An 8 kg camera drone lands on two runners, one under each leg. Design the runner; distances are from its middle.

- Leg joint: a printed sleeve with a 10.3 mm bore, reaching 30 mm each way, with a crosswise M3 bolt at 22 mm, tilted 15° up toward the outside.
- Rubber ball feet: centres at 182 mm each way, with 9.8 mm sockets that go 3 mm past the centre.
- Rubber bumpers with a 9.6 mm bore are pushed on between the joint and each foot.
- Worst touchdown, drifting and on one runner: 45 N sideways and 40 N upward at each foot.
- Used on wet grass, grit and stone.
- Quantity: 40 a year.

The sockets and sleeve all suit a straight 10 mm round bar, so the question is what it is made of. Thin laminate would wear and splinter on stone. I saw the skid from 6061-T6 tube and leave it bare.

The length is 370 mm: 364 between the feet's centres, and 3 mm more at each end to fill the sockets.

The weak place is the 3.2 mm bolt hole, which goes through both walls at the sides, where sideways bending is greatest. Along the tilted bolt the load is 45 cos 15° + 40 sin 15° = 54 N, which bends the tube with 54 × 152 = 8.2 N m. With a 1.5 mm wall, the drilled section keeps about 42 mm³ of modulus, so the stress is about 195 MPa. Bending across the bolt brings it to some 210, against a yield of some 275.

Feet and bumpers hold by their own squeeze, so the tube needs no other hole or groove.

The part in CadQuery (millimetres):

```python
"""Skid, lying along x from one end at x = 0; the brief's middle is at x = 185, and the bolt runs along y."""

import cadquery as cq

M3_CLEAR = 3.2
SKID_WALL = 1.5
TEE_PIN_Y = 22
SKID_D = 10
SKID_SPAN = 364
FOOT_GRIP = 3

tube = (
    cq.Workplane("YZ")
    .circle(SKID_D / 2)
    .circle(SKID_D / 2 - SKID_WALL)
    .extrude(SKID_SPAN + 2 * FOOT_GRIP)
)

bolt_hole = (
    cq.Workplane("XZ", origin=(SKID_SPAN / 2 + FOOT_GRIP + TEE_PIN_Y, 0, 0))
    .circle(M3_CLEAR / 2)
    .extrude(SKID_D, both=True)
)

result = tube.cut(bolt_hole)
```
